- Holds a vacuum gauge and a vacuum switch on the side of a lifter's head, and joins them to one hose.
- Datum: the outer face of an upright steel plate, on its centreline; x outward, y away from the operator, z up.
- The plate has two M5 threads at y = -12, z = ±17. At this height it reaches 37 mm to each side of its centreline.
- The gauge faces the operator. Its case is 76 mm across and starts 8 mm in front of its port.
- The switch points to the rear, and the hose elbow sits on top. All three have G1/4 studs 8 mm long.
- Vacuum to -0.8 bar.
- 60 a year, so no tooling.

The gauge decides the shape. Its case overlaps the steel plate's edge, so its centre must stand more than 38 mm out from the face. I put the ports' axis at 39 mm.

The block is milled from 6061-T6 flat bar: 55 mm outward, 44 mm deep and 48 mm high. This leaves 9 mm of metal outside the threads. A 9 mm gallery runs from front to back, with gauge and switch at its ends, and a third port is drilled down into it from the top. Both instruments thus read the same air, with no pipe between them.

Two 5.5 mm holes cross the full 55 mm for long M5 screws. They lie 12 mm in front of the centreline, where they pass the top port with 2.7 mm of wall, and 17 mm above and below the gallery. All threads are 11 mm long, so the studs don't bottom.

CAD program (build123d, mm):

```python
"""Gauge block. The origin is the block's centre, 27.5 mm out from the steel plate's face."""

from collections import namedtuple
from build123d import *

PX = (1, 0, 0)
NX = (-1, 0, 0)
PY = (0, 1, 0)
DOWN = (0, 0, -1)
ON_BASE = (Align.CENTER, Align.CENTER, Align.MIN)
SIDES = (-1, 1)
Thread = namedtuple("Thread", "d pitch drill")
G14 = Thread(13.16, 1.337, 11.8)
Bore = namedtuple("Bore", "at along d depth thread length blind", defaults=(None, 0, False))


def tapped(at, along, thread, length, depth=None):
    return Bore(at, along, thread.drill, depth or length, thread, length, depth is not None)


PLATE_WIDTH = 400
SIDE_T = 8
SIDE_X = PLATE_WIDTH / 2 + SIDE_T
BLOCK_SCREWS = [(-12, 433), (-12, 467)]
GALLERY_D = 9
BLOCK_R = 2
GAUGE_BLOCK = (55, 44, 48)
GAUGE_Z = 450
GAUGE_X = 247
GAUGE_BLOCK_X = SIDE_X + GAUGE_BLOCK[0] / 2
GAUGE_BLOCK_HOLES = [
    Bore((GAUGE_X - GAUGE_BLOCK_X, -GAUGE_BLOCK[1] / 2, 0), PY, GALLERY_D, GAUGE_BLOCK[1]),
    *[tapped((GAUGE_X - GAUGE_BLOCK_X, s * GAUGE_BLOCK[1] / 2, 0), (0, -s, 0), G14, 11, 14) for s in SIDES],
    tapped((GAUGE_X - GAUGE_BLOCK_X, 0, GAUGE_BLOCK[2] / 2), DOWN, G14, 11, GAUGE_BLOCK[2] / 2 - 1),
    *[Bore((GAUGE_BLOCK[0] / 2, y, z - GAUGE_Z), NX, 5.5, GAUGE_BLOCK[0]) for y, z in BLOCK_SCREWS],
]


def facing(at, way, x_dir=None):
    """Places a piece with its z along way."""
    return Plane(at, x_dir=x_dir or (PY if way[0] else PX), z_dir=way).location


def rod(d, at, way, length, mode=Mode.ADD):
    with Locations(facing(at, way)):
        Cylinder(d / 2, length, align=ON_BASE, mode=mode)


def drill(holes):
    """Cuts the holes; a blind one ends in the point of a 118 degree drill."""
    for hole in holes:
        rod(hole.d, hole.at, hole.along, hole.depth, Mode.SUBTRACT)
        if hole.blind:
            with Locations(facing(Vector(hole.at) + Vector(hole.along) * hole.depth, hole.along)):
                Cone(hole.d / 2, 0, 0.3 * hole.d, align=ON_BASE, mode=Mode.SUBTRACT)
        if hole.thread:
            rod(hole.thread.d, hole.at, hole.along, hole.length, Mode.SUBTRACT)


size = GAUGE_BLOCK
holes = GAUGE_BLOCK_HOLES

with BuildPart() as block:
    Box(*size)
    fillet(block.edges().filter_by(Axis.Z), BLOCK_R)
    drill(holes)

result = block.part
```
